- Shields the rollers of a band saw's rear blade guide from the chips and coolant that the blade carries out of the cut.
- Datum: the middle of the band, which is 19 mm high and 0.8 thick, stands upright with its teeth down, and runs through the shield.
- Guide head: flat nose facing the cut, 16 mm wide, from 11 to 29 mm up, with one M4 thread 22 mm up in the band's plane.
- To be shielded: the side rollers behind the nose, reaching 22.4 mm to either side and down to 4.5 mm below the middle.
- The band is a welded loop, and the shield must come off without opening or removing it.
- No load but the splash; always wet.
- Yearly need: 1,500.

A flat plate across the guide's nose is enough, so it is laser-cut from 2 mm sheet with no bends, tumbled to take off the sharp edges, and powder-coated against the coolant.

It is 46 mm wide, because the rollers reach 22.4 mm to each side. It runs from the top of the head down to 10 mm below the band's middle, half a millimetre past the tooth tips, so the rollers are covered over their whole height.

The band passes through a slot 2.5 mm wide, which leaves 0.85 mm on each side of it. A wider slot would let more chips through. The slot is open at the bottom: a closed hole could not be put over an endless band. It ends 12.25 mm up, nearly 3 mm above the band's back.

One M4 screw holds the plate. Before it is tightened, the plate can be turned a little until the band runs free in the slot.

The part in OpenSCAD (millimetres):

```openscad
// Splash plate.

$fn = 96;

CLEAR_4 = 4.5;
HEAD_Z = [11, 29];
HEAD_NOSE = -24;
SPLASH_T = 2;
SPLASH_SCREW_Z = 22;

module oblong(x, y, radius) {
    offset(r = radius)
        offset(delta = -radius)
            translate([x[0], y[0]])
                square([x[1] - x[0], y[1] - y[0]]);
}

module slot(start, end, width) {
    hull()
        for (point = [start, end])
            translate(point)
                circle(d = width);
}

module plate() {
    translate([HEAD_NOSE - SPLASH_T, 0, 0])
        rotate([90, 0, 90])
            linear_extrude(SPLASH_T)
                difference() {
                    oblong([-23, 23], [-10, HEAD_Z[1]], 2);
                    slot([0, -12], [0, 11], 2.5);
                    translate([0, SPLASH_SCREW_Z])
                        circle(d = CLEAR_4);
                }
}

plate();
```
